Seal for a removable cover on the wall of a clean chamber.

- Datum: centre of the opening, which is 330 x 340 mm with 20 mm corner radii.
- The cover lies parallel to the wall. Eight round stops, 7.9 mm across, hold it 2 mm off.
- The stops stand on a line 22 mm outside the opening's edge, so the seal has up to 18 mm of width there.
- The cover reaches 32 mm beyond the edge.
- The chamber is kept about 20 Pa over the room; leakage should be small and outward.
- Hand knobs close the cover. It comes off for cleaning and goes back many times.
- Alcohol and sporicide reach the joint.
- Needed: 60 a year.

Twenty pascals ask for little pressure on the seal, but the knobs are turned by hand, so the seal must be soft. I choose closed-cell silicone foam sheet, 3 mm thick; open cells would let air through and soak up the alcohol and sporicide. The stops leave it 2 mm, a squeeze of one third, however hard someone turns the knobs.

The ring is 8 mm wide and starts 3 mm outside the opening, so it does not bulge into the chamber when squeezed. Its outer edge is 11 mm out, which leaves 7 mm to the stops. The corners follow the opening with 23 mm inside and 31 mm outside radius, so the width stays even. The ring is glued to the cover with silicone adhesive, and comes off with it.

It is cut by laser as one closed ring, 352 x 362 mm. A strip laid round the edge would have a butt joint, and that is where it would leak. Sixty a year need no cutting die.

The model, in CadQuery:

```python
"""Access gasket, not squeezed. The centre of the opening lies at x = 665, y = 1530; z = 0 is the face on the cover, and z = -3 the face toward the wall."""

import cadquery as cq

ACCESS = [(500, 1360), (830, 1700)]  # opposite corners of the opening
GASKET = (8, 3)

(x0, y0), (x1, y1) = ACCESS
width, t = GASKET


def prism(by):
    """The opening, grown by that much, as deep as the gasket."""
    return (
        cq.Workplane("XY", origin=((x0 + x1) / 2, (y0 + y1) / 2, -t))
        .rect(x1 - x0 + 2 * by, y1 - y0 + 2 * by)
        .extrude(t)
        .edges("|Z")
        .fillet(20 + by)
    )


gasket = prism(3 + width).cut(prism(3))

result = gasket
```
